Two people carry our 62 kg tracked robot by a rail along each side. Please design the rail.

It is held by two upright steel lugs, 5 mm thick and 32 mm wide where they meet it, 280 mm apart between centres. Hands need at least 150 mm of rail ahead of the front lug and 130 mm behind the rear one. The track runs alongside: its outer face is 11 mm inboard of the rail's axis and must not be touched. Ahead of the front lug the track's loop is open beside the rail; behind the rear lug the sprocket fills it, with its face 12 mm inboard of the axis.

Load: 400 N upward, at any point along the rail, including its ends. It lives in mud and rain and gets knocked against door frames. We close its ends with push-in plastic plugs. We need 80 a year, two for each robot.

The worst pull is at the front end, so the overhang sets the section. I let the rail run 175 mm past the front lug's centre and 150 mm past the rear one, 605 mm in all.

Round tube is kind to the hand and needs only a saw cut. With 18 mm outside and a 2 mm wall, its section modulus is 363 mm³. From the edge of the front lug the lever is 159 mm, so 400 N x 159 / 363 = 175 MPa, about half the yield of S355. Between the lugs the stress is lower, at 400 x 280 / 4 / 363 = 77 MPa.

S355 also welds directly to the steel lugs, so the tube needs no holes. It is zinc-plated after welding, against the wet. In the place that I ask for below, 18 mm leaves 40 mm to the track, and a thicker tube would take from that.

Fingers need those 40 mm. With its axis 11 mm from the track's face, the rail would leave them 2 mm. Ahead of the front lug they can reach into the open loop; behind the rear one the sprocket and the track would stop them. So I ask the designer of the posts that carry the lugs to make them 38 mm longer, 125 mm instead of 87, with screws to match. Rail and lugs keep their shape and move outward with them; on the short posts the rear end gives no safe hold.

That makes the robot 76 mm wider, and the posts and their screws must be checked for the longer lever. A pull at the front end puts 400 N x 455 / 280 = 650 N on the front lug. The rail's axis is then 134 mm from the hull instead of 96, so the post's foot takes 87 N m instead of 62.

CAD program (CadQuery, mm):

```python
"""Rail, along z: its front end is at z = -255, and the lugs' centres are at z = -80 and 200."""

import cadquery as cq

RAIL_D = 18
RAIL_YS = (-255, 350)

result = (
    cq.Workplane("XY", origin=(0, 0, RAIL_YS[0]))
    .circle(RAIL_D / 2)
    .circle((RAIL_D - 4) / 2)
    .extrude(RAIL_YS[1] - RAIL_YS[0])
)
```
